- Function: guide a Ø10 pin gauge into the neck of a robot's tool flange, to set the zero of the flange's rotation.
- The gauge runs level and square to the wrist's flat side. Its line is the datum (0, 0), seen on that side.
- The Ø10 hole in the flange's neck starts 91 from the rotation axis; the wrist's flat side is 130 from it.
- On the flat side is a machined pad, 50 x 42 and 2 high, centred at (0, 99). It has M6 threads at (-11, 87) and (11, 107), and Ø6 dowels standing 12 out at (11, 87) and (-11, 107).
- Between pad and gauge line the reducer's case reaches 116 from the axis.
- Tools may be wide and start 18.5 below the gauge line.
- Accuracy wanted: 0.05°. It must go back to the same place after removal.
- 150 a year.

0.05° at 91 from the axis is 0.08 mm, so the dowels must place the plate and the screws only hold it.

One dowel enters a 6 mm hole. The other enters a slot 6.02 wide that points at the first, so the spacing of the dowels may scatter by 1 either way without the plate jamming. The slot's play of 0.01 to each side, 29.7 from the hole, moves the gauge hole by 0.03 mm, or 0.02°.

The gauge's own play adds to this, because the neck starts 41 inside the plate. In a hole 12.7 long, a play of 0.015, which H7 allows, lets the gauge swing by 0.015 x (0.5 + 41 / 12.7) = 0.056 mm at the neck. With the slot's 0.03 that makes 0.086 mm, over the 0.08. The gauge hole must therefore be reamed to H6, at most 0.009 over size: 0.034 + 0.03 = 0.064 mm, or 0.04°. The 0.015 that is left covers the gauge's play in the neck, 0.008 to each side at H7.

The plate is C45, 12.7 thick, which guides the gauge over more than its own diameter and lets the dowels stay inside. It is flat, 44 x 130, and so passes 16 outside the reducer. It ends 14 below the gauge line, above any tool.

The outline is laser-cut. The dowel hole, the slot and the gauge hole are cut in one set-up on the mill, because their positions relative to each other are what counts.

The dowels enter from the wrist's side, so the dowel hole and the slot each have a lead-in of 0.5 there, cut in the same set-up. With only 0.01 to each side in the slot, a sharp edge would catch on the dowel.

The plate also goes on back to front, because its screw and dowel holes mirror each other. The dowels then stand in the 6.6 screw holes with 0.3 to each side, the M6 screws pass through the dowel hole and the slot, and the zero comes out wrong. The holes can't prevent this, since the pad sets their places. The outer face is therefore stamped OUT, 10 high and 0.3 deep, between the screws and the gauge hole, where the word can be read with the plate in place. Whoever refits the plate must look for it.

CAD program (CadQuery, mm):

```python
"""Zero plate. The origin is the middle of the face that lies on the pad, and z points away from the wrist; the gauge line is at (0, -51)."""

from math import atan2, degrees
import cadquery as cq

SLOT_PLAY, SLOT_RUN, EDGE_BREAK = 0.02, 1, 0.5  # a dowel's slot is so much wider than the dowel and runs on so far each way; where the dowels enter, the edges of slot and hole are broken by so much
ZERO_PIN = 10  # each axis is mastered at its zero by a pin gauge that joins reamed holes in its two links
ZERO_PLATE = (44, 130, 12.7)
ZERO_DROP = 51
ZERO_DOWEL = 6
ZERO_PLATE_SCREWS = [(-11, 36), (11, 56)]
ZERO_DOWEL_SEATS = [(-x, y) for x, y in ZERO_PLATE_SCREWS]
# The word OUT, stamped into the outer face, since the plate also goes on back to front: its strokes as (x, y, width, height)
OUT_MARK = [(-11.5, 0, 1, 10), (-6.5, 0, 1, 10), (-9, 4.5, 6, 1), (-9, -4.5, 6, 1), (-2.5, 0, 1, 10), (2.5, 0, 1, 10), (0, -4.5, 6, 1), (9, 4.5, 6, 1), (9, 0, 1, 10)]
OUT_DEPTH = 0.3

# The slot points at the pilot that centres the piece, so that their distance may scatter
pilot, slot = ZERO_DOWEL_SEATS
slot_angle = degrees(atan2(slot[1] - pilot[1], slot[0] - pilot[0]))
slot_width = ZERO_DOWEL + SLOT_PLAY

plate = (
    cq.Workplane("XY")
    .box(*ZERO_PLATE, centered=(True, True, False))
    .edges("|Z")
    .fillet(6)
    .faces(">Z")
    .workplane(origin=(0, 0, 0))
    .pushPoints([pilot])
    .hole(ZERO_DOWEL)
    .pushPoints([slot])
    .slot2D(2 * SLOT_RUN + slot_width, slot_width, slot_angle)
    .cutThruAll()
    # the lead-in of dowel hole and slot, on the wrist's side
    .faces("<Z")
    .edges(cq.selectors.BoxSelector((-18, 30, -1), (18, 62, 1)))
    .chamfer(EDGE_BREAK)
    .pushPoints(ZERO_PLATE_SCREWS)
    .hole(6.6)
    .pushPoints([(0, -ZERO_DROP)])
    .hole(ZERO_PIN)
)

for x, y, width, height in OUT_MARK:
    stroke = cq.Workplane("XY", origin=(x, y, ZERO_PLATE[2])).rect(width, height).extrude(-OUT_DEPTH)
    plate = plate.cut(stroke)

result = plate
```
